A small servo drives a robot's elbow gear from above, through a hole in the arm plate. The two don't fit each other directly, so an adapter is needed. Datum: elbow axis, z = 0 on the plate's top.

- Plate: 36 mm bore with a chamfered mouth for an O-ring; M4 threads on a 70 mm circle at 45°. Sunk gear screws on a 54 mm circle lie flush below z = 0.
- Motor: 40 mm square, 54 mm over its corners, shaft down. Flange face at z = 8; pilot 30 mm across and 3 mm long; four 4.5 mm holes on a 46 mm circle at 45°, screwed from the motor's side.
- Motor and bore must be coaxial, and grease must not rise past either.
- Peak torque 1.4 N m.
- A bracket stands 34 mm behind the axis.
- Make 1,000 a year.

Coaxiality rules this part: the spigot that enters the plate and the bore that takes the motor's pilot are milled in one set-up, from 6061.

The body is 8 mm thick, which puts the motor at its height. It is 60 mm square, so it ends 4 mm short of the bracket and still has about 3 mm of metal outside the corner holes. Below it, a spigot 5 mm long enters the 36 mm bore with 0.04 mm of play.

Both screw circles lie on the diagonals, 12 mm apart. The outer four are clearance holes, and their screw heads stay clear of the motor's corners. The inner four are M4 threads through the full 8 mm, since the motor's screws come from above.

A 1.4 mm chamfer at the top of the bore takes an O-ring round the motor's pilot. The flat underside closes the plate's chamfer over the other ring. The torque is too small to set any size.

The model, in CadQuery:

```python
"""Elbow flange."""

import cadquery as cq

CLEAR = {3: 3.4, 4: 4.5, 5: 5.5, 8: 9}
FIT = 0.04
LEAD_IN = 0.5
O_CHAMFER = 1.4
ELBOW_SERVO_PILOT, ELBOW_SERVO_PCD = 30, 46
ELBOW_BORE, FLANGE_W, FLANGE_T, FLANGE_SPIGOT_H = 36, 60, 8, 5
FLANGE_SCREWS_PCD = 70

flange = (
    cq.Workplane("XY")
    .rect(FLANGE_W, FLANGE_W)
    .extrude(FLANGE_T)
    .edges("|Z")
    .fillet(5)
)

spigot = (
    cq.Workplane("XY")
    .circle((ELBOW_BORE - FIT) / 2)
    .extrude(-FLANGE_SPIGOT_H)
    .faces("<Z")
    .edges()
    .chamfer(LEAD_IN)
)

flange = (
    flange.union(spigot)
    .faces(">Z")
    .workplane(origin=(0, 0, FLANGE_T))
    .cskHole(ELBOW_SERVO_PILOT, ELBOW_SERVO_PILOT + 2 * O_CHAMFER, 90)
    .faces(">Z")
    .workplane(origin=(0, 0, FLANGE_T))
    .polarArray(ELBOW_SERVO_PCD / 2, 45, 360, 4)
    .hole(4)
    .faces(">Z")
    .workplane(origin=(0, 0, FLANGE_T))
    .polarArray(FLANGE_SCREWS_PCD / 2, 45, 360, 4)
    .hole(CLEAR[4])
)

result = flange
```
